Design the lid of a small bladder pump in a prosthetic foot. Zero is the bladder's axis at the joint face; x points to the heel, z up.

The body below is 38 mm wide, its nose at x -26.3; a hump rises behind x 18. Its bore is 34 mm. There the bladder's rim lies at z -5.8, with a bead 0.5 mm proud to be squeezed. The membrane climbs 4 mm between radius 13.3 and 9.3. At rest its 17 mm washer tops out at z 0.8, under a screw head 4.7 mm wide and 1.4 mm high. The washer may sit 0.8 mm off centre.

Two 4 mm coil springs push up at x -21.5, y ±6.5, and end at z 3. Their 6.4 mm cups rise to z 2.1. M2.5 screws stand at x ±13, y ±14.3.

Two air fittings, M6 x 0.75 with 7.94 mm hexagons, must be interchangeable. Each has a duckbill valve: 3 mm bore, flange 4.5 x 1.2 mm. Vacuum reaches 75 kPa. 800 a year.

Vacuum depends on how little air stays in the chamber at rest. The ceiling is therefore a dish that follows the membrane at 0.2 mm, closing to nothing at the clamped rim, with a room of 18.8 mm for the washer, wide enough to take it off centre. A slot leads each air passage into that room, so the membrane can't shut it.

The hole over the washer's screw is 6.5 mm wide, which gives the 4.7 mm head the same 0.9 mm all round as the washer. At 5.6 mm it would hold 13 mm3 less air, but let the head only 0.45 mm off centre, and the washer may sit 0.8 mm off.

A spigot of 33.9 mm enters the bore and squeezes the bead, which seals and centres the lid at once. I mill it from 7075-T6 and anodise it. 800 a year don't carry a casting tool, and threads and valve seats would need machining anyway.

The two ports are cut alike, so either takes hose or vent. They face the heel, rise 20 degrees and splay 17 degrees, which leads the fittings apart. Each has an O-ring seat, the thread, a flat floor at 10.4 mm for the valve's flange and a 3 mm room for its neck. The rear screws sit in a flat ledge 3.2 mm thick, with 1.7 mm left under their heads.

The model, in CadQuery:

```python
"""Cap. The brief's zero, the bladder's axis at the joint face, lies at (-30, 0, 27) here; the axes point the same way."""

from math import atan2, degrees, hypot, radians, sqrt, tan
import cadquery as cq

width = 38
nose_x, nose_corner_r = -56.3, 7
taper_x, taper_r = -26, 95
seam_z, seat_x = 27, -12
edge_break, lead_in = 0.25, 0.3  # the seam's edges; the mouth of each bore and the end of each spigot
link_pin = (-30, 15)
pump_x = link_pin[0]
recess_d = 34
shelf_z = 20.4
membrane_t, bladder_rise, chamber_gap = 0.8, 4, 0.25
brow_at, brow_r, foot_at, foot_r = 9.3, 8.5, 13.3, 3.5  # the membrane's two bends: how far from the axis, and their radii
clamp_t = 2.6
clamp_room_d = 18.8
rim_z = shelf_z + membrane_t
bladder_top_z = rim_z + bladder_rise
clamp_top_z = bladder_top_z + clamp_t
guide_x, guide_y = -51.5, 6.5
guides = [(guide_x, -guide_y), (guide_x, guide_y)]
guide_pocket_d, guide_pocket_z = 6.8, 29.4
coil_seat_d = 4.3
coil_seat_z = 30
cap_gap, ledge_z = 0.3, 30.2
crown_z, crown_r, crown_angle, crown_fillet = 31.3, 28, 20, 1.2
scoop_z, scoop_r, scoop_blend_r = 39.8, 13, 2
screw_hole = 2.7
screw_well_d = 5
screw_well_depth = 1.5
well_rim_r = 0.3
screw_dx, screw_dy = 13, 14.3
cap_screws = [(pump_x + i * screw_dx, j * screw_dy) for i in (-1, 1) for j in (-1, 1)]
port_at, port_splay = (-27.4, 8.5, 35.2), 17
port_d, port_pitch, port_depth = 6, 0.75, 10.4  # M6 x 0.75
seal_seat_d = 6.5
seal_seat_depth = 1.5
valve_room_d, valve_room_len, valve_lead_in, airway_d = 3, 4.5, 0.2, 1.5
fitting_thread = 8


def drilled(d, depth, start=0):
    """Half section of a drilled hole from depth start on, with the 118 degree point."""
    return [(d / 2, -start), (d / 2, -depth), (0, -depth - d / 2 / tan(radians(59)))]


def turned(*corners):
    """The solid of a half section (r, z) about z."""
    return cq.Workplane("XZ").polyline(corners).close().revolve().val()


def tap_depth(reach, pitch):
    return round(reach + 1.5 * pitch + 0.1, 1)


def side_y(x):
    """Half the width of the tapered nose at x."""
    return width / 2 - taper_r + sqrt(taper_r**2 - (x - taper_x) ** 2)


screw_seat_z = ledge_z - screw_well_depth


def port_place(side):
    """The face of the port on that side (-1 near, 1 far), with z along the fitting."""
    return (
        cq.Location((port_at[0], side * port_at[1], port_at[2]))
        * cq.Location((0, 0, 0), (0, 0, 1), side * port_splay)
        * cq.Location((0, 0, 0), (0, 1, 0), 90 - crown_angle)
    )


def valve_room():
    """The drilled room for a valve's neck and bill, down from z = 0."""
    return turned((0, 0), (valve_room_d / 2 + valve_lead_in, 0), *drilled(valve_room_d, valve_room_len, valve_lead_in))


def airway(side):
    """Where the passage from the chamber meets the end of that port's valve room."""
    return (port_place(side) * cq.Location((0, 0, airway_d / 2 + 0.2 - port_depth - valve_room_len))).toTuple()[0]


def air_slot(side):
    """The slot that leads that passage into the washer's room, so that the membrane cannot shut it."""
    x, y, _ = airway(side)
    outer = hypot(x - pump_x, y)
    middle = clamp_room_d / 2 - airway_d
    return (
        cq.Workplane("XY", origin=(pump_x, 0, rim_z))
        .transformed(rotate=(0, 0, degrees(atan2(y, x - pump_x))))
        .center(middle, 0)
        .slot2D(2 * (outer - middle) + airway_d, airway_d)
        .extrude(ceiling_z - rim_z)
    )


crown_plane = cq.Plane(
    cq.Location((nose_x, 0, crown_z)) * cq.Location((0, 0, 0), (0, 1, 0), 90 - crown_angle) * cq.Location((crown_r, 0, 0))
)
ceiling_z = clamp_top_z + chamber_gap
spigot_d = recess_d - 0.1
head_room_d, head_room_z = 6.5, clamp_top_z + 1.8  # over the bladder screw, whose head goes off centre with the washer


def chamber_dish():
    """Half section of the dish that follows the membrane."""
    top = bladder_top_z + chamber_gap
    brow = (brow_at + chamber_gap, top)
    foot = (foot_at + membrane_t / 2, rim_z)
    return (
        cq.Sketch()
        .polygon([(0, top), brow, foot, (spigot_d / 2, rim_z), (spigot_d / 2, shelf_z), (0, shelf_z), (0, top)])
        .vertices(cq.selectors.NearestToPointSelector((*brow, 0)))
        .fillet(brow_r + membrane_t)
        .reset()
        .vertices(cq.selectors.NearestToPointSelector((*foot, 0)))
        .fillet(foot_r - membrane_t / 2)
        .reset()
    )


# Crown, port faces, ledge and scoop
back_x, mid_x = seat_x - cap_gap, (nose_x + taper_x) / 2
cap = (
    cq.Workplane("XY", origin=(0, 0, seam_z))
    .moveTo(back_x, -width / 2)
    .lineTo(back_x, width / 2)
    .lineTo(taper_x, width / 2)
    .threePointArc((mid_x, side_y(mid_x)), (nose_x, side_y(nose_x)))
    .lineTo(nose_x, -side_y(nose_x))
    .threePointArc((mid_x, -side_y(mid_x)), (taper_x, -width / 2))
    .close()
    .extrude(seam_z)
    .edges("|Z and <X")
    .fillet(nose_corner_r)
    .faces("<Z")
    .edges()
    .chamfer(edge_break)
)
cap = cap.intersect(cq.Workplane(crown_plane).cylinder(4 * width, crown_r))
cap = (
    cap.edges("not |Z")
    .filter(lambda e: e.Center().z > seam_z + 1 and e.Center().x < seat_x - 1)
    .fillet(crown_fillet)
)
scoop_plane = cq.Plane(origin=(pump_x, 0, scoop_z + scoop_r), xDir=(0, 0, -1), normal=(1, 0, 0))
cap = cap.cut(cq.Workplane(scoop_plane).cylinder(width, scoop_r))
cap = (
    cap.edges("%BSPLINE")
    .filter(lambda e: e.Center().z > scoop_z and abs(e.Center().y) < scoop_r)
    .fillet(scoop_blend_r)
)
near, far = (
    cq.Workplane(cq.Plane(port_place(side))).box(3 * width, 3 * width, width, centered=(True, True, False))
    for side in (-1, 1)
)
above_ledge = cq.Workplane("XY", origin=(0, 0, ledge_z)).box(
    4 * width, 4 * width, 2 * width, centered=(True, True, False)
)
cap = cap.cut(near.union(far).intersect(above_ledge))

# Spigot that squeezes the bead, and the chamber
spigot_r = spigot_d / 2
spigot = turned((0, rim_z), (spigot_r - lead_in, rim_z), (spigot_r, rim_z + lead_in), (spigot_r, seam_z), (0, seam_z))
cap = cap.union(cq.Workplane(obj=spigot.moved(cq.Location((pump_x, 0, 0)))))
cap = cap.cut(cq.Workplane("XZ", origin=(pump_x, 0, 0)).placeSketch(chamber_dish()).revolve())
chamber = cq.Workplane("XY", origin=(pump_x, 0, rim_z))
cap = cap.cut(chamber.circle(clamp_room_d / 2).extrude(ceiling_z - rim_z))
cap = cap.cut(
    cq.Workplane("XY", origin=(pump_x, 0, rim_z)).circle(head_room_d / 2).extrude(head_room_z - rim_z)
)

# Pockets for the guides, spring seats and screw holes
for d, top_z in ((guide_pocket_d, guide_pocket_z), (coil_seat_d, coil_seat_z)):
    cap = cap.cut(
        cq.Workplane("XY", origin=(0, 0, seam_z)).pushPoints(guides).circle(d / 2).extrude(top_z - seam_z)
    )
cap = cap.cut(
    cq.Workplane("XY", origin=(0, 0, screw_seat_z)).pushPoints(cap_screws).circle(screw_well_d / 2).extrude(seam_z)
)
cap = (
    cap.edges()
    .filter(
        lambda e: e.Center().z > screw_seat_z + 0.1
        and any(hypot(e.Center().x - x, e.Center().y - y) < 1 for x, y in cap_screws)
    )
    .fillet(well_rim_r)
)
cap = cap.cut(
    cq.Workplane("XY", origin=(0, 0, screw_seat_z)).pushPoints(cap_screws).circle(screw_hole / 2).extrude(-seam_z)
)

# Two like ports: seal seat, thread, valve seat, valve room, passage and slot
depth, core = tap_depth(fitting_thread, port_pitch), (port_d - port_pitch) / 2
port = turned(
    (0, 0),
    (seal_seat_d / 2 + lead_in, 0),
    (seal_seat_d / 2, -lead_in),
    (seal_seat_d / 2, -seal_seat_depth),
    (port_d / 2, -seal_seat_depth),
    (port_d / 2, -depth),
    (core, -depth),
    (core, -port_depth),
    (0, -port_depth),
)
for side in (-1, 1):
    place = port_place(side)
    cap = cap.cut(cq.Workplane(obj=port.moved(place)))
    cap = cap.cut(cq.Workplane(obj=valve_room().moved(place * cq.Location((0, 0, -port_depth)))))
    cap = cap.cut(cq.Workplane("XY", origin=airway(side)).circle(airway_d / 2).extrude(-seam_z))
    cap = cap.cut(air_slot(side))

result = cap
```
